Coolant hoses roll back and forth above the floor of a machine's film bay. If one leaks, this part must catch the water before it reaches the floor's edge. Sizes in mm.
- It lies loose on a level floor sheet 725 long. Across, it has 590 between an upright plate and the floor's air slots, which must stay open.
- The two hoses run lengthwise, 19 to 35 from the upright plate. As they roll, they reach over the last 590 of the floor sheet.
- It has to hold the whole coolant loop, up to 7 litres of water at about 20 °C.
- A leak sensor, Ø28 and 12 high, is stuck on inside and needs a flat place.
- For cleaning, it is lifted slightly and drawn out sideways between posts 735 apart.
- It may be wiped with isopropanol.
- Ten a year; an expensive mould can't be paid for.

Seven litres in a low pan need area, so the tray takes nearly all the floor it may have: 580 × 700 at the rim. It is 22 high and 20 deep inside. Seven litres stand 7,000,000 / 393,000 mm² = 18 deep, which leaves 2 to the rim.

It is vacuum formed from PVC sheet. That gives a watertight pan in one piece, where folded sheet metal would need its corners sealed. PVC doesn't rust, and the tool is a simple hollow one.

The underside lies against that tool and so comes out flat, which lets the tray rest steadily on the floor. The walls lean 15° to let the part out. Round corners, R30 at the rim and R8 outside along the floor, keep the 2 mm sheet from thinning sharply there.

The floor inside is flat too, so the sensor can be stuck down. The rim is trimmed without a flange, which would take up width.

The part in OpenSCAD (millimetres):

```openscad
// Loop tray.

$fn = 96;

LOOP_TRAY = [580, 700, 22];
DRIP_WALL = 2;
DRIP_DRAFT = 15;
RIM_R = 30;
eps = 0.01;

// Half section of a corner: drafted wall, with a rounded edge at the bottom
module corner_section(r, h, edge_r, over) {
    foot = r - h * tan(DRIP_DRAFT);
    mid = foot - edge_r * (1 - sin(DRIP_DRAFT)) / cos(DRIP_DRAFT);
    steps = 16;
    polygon(concat(
        [[0, 0]],
        [for (i = [0 : steps])
            let (a = -90 + i * (90 - DRIP_DRAFT) / steps)
            [mid + edge_r * cos(a), edge_r + edge_r * sin(a)]],
        [[r, h], [r, h + over], [0, h + over]]
    ));
}

module drip_tray_form(size, inset, edge_r, over = 0) {
    x = size[0] / 2 - RIM_R;
    y = size[1] / 2 - RIM_R;
    translate([0, 0, inset])
        hull()
            for (sx = [-1, 1], sy = [-1, 1])
                translate([sx * x, sy * y, 0])
                    rotate_extrude()
                        corner_section(RIM_R - inset, size[2] - inset, edge_r, over);
}

difference() {
    drip_tray_form(LOOP_TRAY, 0, 4 * DRIP_WALL);
    drip_tray_form(LOOP_TRAY, DRIP_WALL, 3 * DRIP_WALL, eps);
}
```
